Design the top cover of an indoor switchgear cabinet, IP54, whose frame is 1,016 wide and 825 deep. All places are from the middle of the frame's top.

Four M12 lifting eyes with 30 mm collars pass through the cover into the frame, at 483 left and right, 387.5 to front and rear. The frame also has six pilots for 5.5 tapping screws: 175 left and right at 387.5 front and rear, and 483 left and right on the centre line. Spacers at all ten places hold the cover's underside 6.5 above the frame. A ring of 10 mm foam, 944 x 753 outside, is squeezed to that height. An M6 earth stud hangs under the cover, 300 right and 287.5 behind.

A lift can put 200 kg on one eye; it passes from the eye's thread straight into the frame. The cover must stay within the frame's outline. Yearly need: 100.

The lift bypasses this part, so it only has to keep water out and hold the foam down. A shallow tray of 1.5 mm DC01 does that: laser cut, folded on four edges and powder coated. Fitters carry the cover by its lips, whose cut edges would be sharp from the laser, and the sheet is too large to tumble: they are broken by 0.3 mm with a brush before coating.

It measures 1,008 x 817, which is 4 mm inside the frame on every side. The lips are 7 mm high over the outer face. That face lies 8 mm above the frame, so the lips stop 1 mm short, and the spacers alone set the squeeze of the foam.

The eyes have 13 mm holes. Their collars start 10 mm in from the frame's edge and the tray is flat from 7 mm, so they seat fully. The six screws have 6 mm holes. With the eyes alone, the long edges would be free over 966 mm and could lift off the foam; with the screws the longest run is 387.5 mm.

All ten holes lie outside the foam ring, and there is no opening inside it. But the frame's pilots and the eyes' threads lie outside the ring too, and open into the cabinet, so the foam does not guard them. The four eyes and six screws are therefore set in thread sealant, or water could follow them in. It is put on afresh whenever one of them has been out.

The model, in build123d:

```python
"""Roof, drawn upside down: z = 0 is its outer face, 8 above the frame's top, and z runs down; x runs to the right and y to the front."""

from build123d import *

EDGE_BREAK = 0.3  # brushed onto the cut edges that a hand meets, where the sheet is too large to tumble
BOLT_HOLE = {3: 3.4, 3.5: 4, 4.2: 4.8, 5: 5.5, 6: 6.6, 8: 9, 10: 11, 12: 13}
THROUGH = (-2000, 2000)
LEFT, RIGHT, FRONT, BACK, DOWN, UP = (Vector(v) for v in ((-1, 0, 0), (1, 0, 0), (0, -1, 0), (0, 1, 0), (0, 0, -1), (0, 0, 1)))
WIDTH = 1016
DEPTH = 825
HALF = WIDTH / 2
MID_Y = DEPTH / 2
SHEET = 1.5
PROFILE = 50
CLEAR = 6
CORNERS = [(x * (HALF - PROFILE / 2), MID_Y + y * (MID_Y - PROFILE / 2)) for y in (-1, 1) for x in (-1, 1)]
WALL_LIP = 7
WALL_INSET = 4
MEMBER_SCREW_IN, WIDTH_SCREWS, DEPTH_SCREWS = PROFILE / 2, (-175, 175), (0,)  # in the members, so that the seals are squeezed all round
CUT = Mode.SUBTRACT


def about(half, middle=0):
    return middle - half, middle + half


def pad(sketch, span, plane=Plane.XY, mode=Mode.ADD, taper=0):
    """Extrudes a sketch, laid on the plane, from the first height above it to the second."""
    body = extrude(sketch, abs(span[1] - span[0]), dir=UP, taper=taper, mode=Mode.PRIVATE)
    add(plane.offset(span[0]) * (body if span[1] > span[0] else body.mirror()), mode=mode)


def circles(points, d):
    with BuildSketch() as s, Locations(*points):
        Circle(d / 2)
    return s.sketch


def holes(points, d, plane=Plane.XY, span=THROUGH):
    pad(circles(points, d), span, plane, CUT)


def folded(points, thick, radius=None):
    """The section of bent sheet or bar: its outer skin runs through the points, turning left."""
    radius = radius or thick
    skin = [Vector(p) for p in points]
    normals = [(b - a).normalized().rotate(Axis.Z, 90) for a, b in zip(skin, skin[1:])]
    inner = [p + (m + n) * (thick / (1 + m.dot(n))) for p, m, n in zip(skin, normals[:1] + normals, normals + normals[-1:])]
    with BuildSketch() as s:
        Polygon(*skin, *inner[::-1], align=None)
        for corners, r in ((skin, radius + thick), (inner, radius)):
            fillet([s.vertices().sort_by_distance(p)[0] for p in corners[1:-1]], r)
    return s.sketch


def channel(width, lip, thick):
    return folded([(-width / 2, lip), (-width / 2, 0), (width / 2, 0), (width / 2, lip)], thick)


def strip(sketch, thick, length, plane=Plane.XY, dressed=False):
    """A length of folded sheet; dressed, its cut edges are broken."""
    with BuildPart(mode=Mode.PRIVATE) as p:
        pad(sketch, about(length / 2), plane)
        if dressed:
            cuts = p.faces().filter_by(lambda f: any(abs(e.length - thick) < 0.01 for e in f.edges()))
            chamfer(cuts.edges().filter_by(lambda e: abs(e.length - thick) > 0.01), EDGE_BREAK)
    add(p.part)


def tray(length, width, lip, thick, dressed=False):
    """Sheet on z = 0 with four edges folded up, and a relief at each corner."""
    strip(channel(length, lip, thick), thick, width - 4 * thick, Plane.XZ, dressed)
    strip(channel(width, lip, thick), thick, length - 4 * thick, Plane.YZ, dressed)


ROOF_SCREWS = [(x, y) for x in WIDTH_SCREWS for y in about(MID_Y - MEMBER_SCREW_IN)] + [(x, y) for x in about(HALF - MEMBER_SCREW_IN) for y in DEPTH_SCREWS]

with BuildPart() as p:
    tray(WIDTH - 2 * WALL_INSET, DEPTH - 2 * WALL_INSET, WALL_LIP, SHEET, dressed=True)
    # The eyes and screws are set in thread sealant, since the foam ring lies inside them
    holes([(x, y - MID_Y) for x, y in CORNERS], BOLT_HOLE[12])
    holes(ROOF_SCREWS, CLEAR)

result = p.part
```
